- Joins a mower's blade disc to its motor shaft.
- Datum: the disc's upper face, on the vertical shaft axis; plus is up, toward the motor.
- Shaft: 8 mm with a flat, 7 mm across it. It ends at -0.5 and has an M4 thread in its end.
- Disc: 2.5 mm thick at its centre, with a 14.2 mm centring hole and three 4.4 mm holes on a 23 mm circle. M4 × 8 screws come from below.
- A fixed ring, 36.2 mm inside, surrounds the hub from +2 upward; the motor's plate lies at +10.5, and the heads of its four M3 screws, on a 26 mm circle, reach down to +8.1.
- Turns both ways at 2,900 rpm with 0.125 N·m peak, plus knocks from stones.
- Wet grass and hose water. One per mower, 40,000 a year.

A flatted bore is slow to cut but free in a pressing die, so at 40,000 a year the hub is sintered from stainless steel. Only the three M4 holes are made afterwards, drilled and tapped in a jig.

The flange is 34 mm across, which leaves 1.1 mm to the fixed ring, and 7 mm thick. Each disc screw has 8 - 2.5 = 5.5 mm left for its thread, well over its diameter. The shaft's flat bears over 7.5 mm. At 0.125 N·m, with the force about 2 mm to one side of the flat's middle, it carries some 60 N, so knocks have ample margin.

Below the flange a 14 mm pilot, 3 mm long, centres the disc. Its 2.5 mm floor closes the bore under the shaft's end, with a 4.5 mm hole for an M4 screw. That screw, set with thread lock because the shaft turns both ways, clamps floor and shaft together and keeps the hub from dropping off.

The part in CadQuery (millimetres):

```python
"""Blade hub. The brief's datum, the disc's upper face, lies at z = 52.5 here; plus is up."""

import math
import cadquery as cq

SHAFT_D = 8
SHAFT_FLAT = 7
SHAFT_SCREW_CLEAR = 4.5
DISC_SEAT = 52.5
DISC_SCREW_R = 11.5
BLADE_HUB, BLADE_HUB_FLOOR = (34, 7, 14, 3), 2.5  # flange and pilot: diameter, height; the floor is screwed to the shaft's end


def d_section(plane, d, flat):
    """A shaft's section with one flat, toward +x."""
    x = flat - d / 2
    y = math.sqrt((d / 2) ** 2 - x**2)
    return plane.moveTo(x, y).threePointArc((-d / 2, 0), (x, -y)).close()


def hub_bore(low, high):
    """Drives by its flat, and slips onto a motor's shaft."""
    plane = cq.Workplane("XY", origin=(0, 0, low))
    return d_section(plane, SHAFT_D + 0.06, SHAFT_FLAT + 0.06).extrude(high - low)


BLADE_HUB_FOOT = DISC_SEAT - BLADE_HUB[3]
BLADE_SHAFT_END = BLADE_HUB_FOOT + BLADE_HUB_FLOOR

flange, thick, pilot, pilot_height = BLADE_HUB
hub = (
    cq.Workplane("XY", origin=(0, 0, BLADE_HUB_FOOT))
    .circle(pilot / 2)
    .extrude(pilot_height)
    .faces(">Z")
    .workplane()
    .circle(flange / 2)
    .extrude(thick)
)
hub = hub.cut(hub_bore(BLADE_SHAFT_END, DISC_SEAT + thick))
hub = hub.cut(
    cq.Workplane("XY", origin=(0, 0, BLADE_HUB_FOOT))
    .circle(SHAFT_SCREW_CLEAR / 2)
    .extrude(BLADE_HUB_FLOOR)
)
hub = hub.cut(
    cq.Workplane("XY", origin=(0, 0, DISC_SEAT))
    .polarArray(DISC_SCREW_R, 60, 360, 3)
    .circle(4 / 2)  # M4
    .extrude(thick)
)

result = hub
```
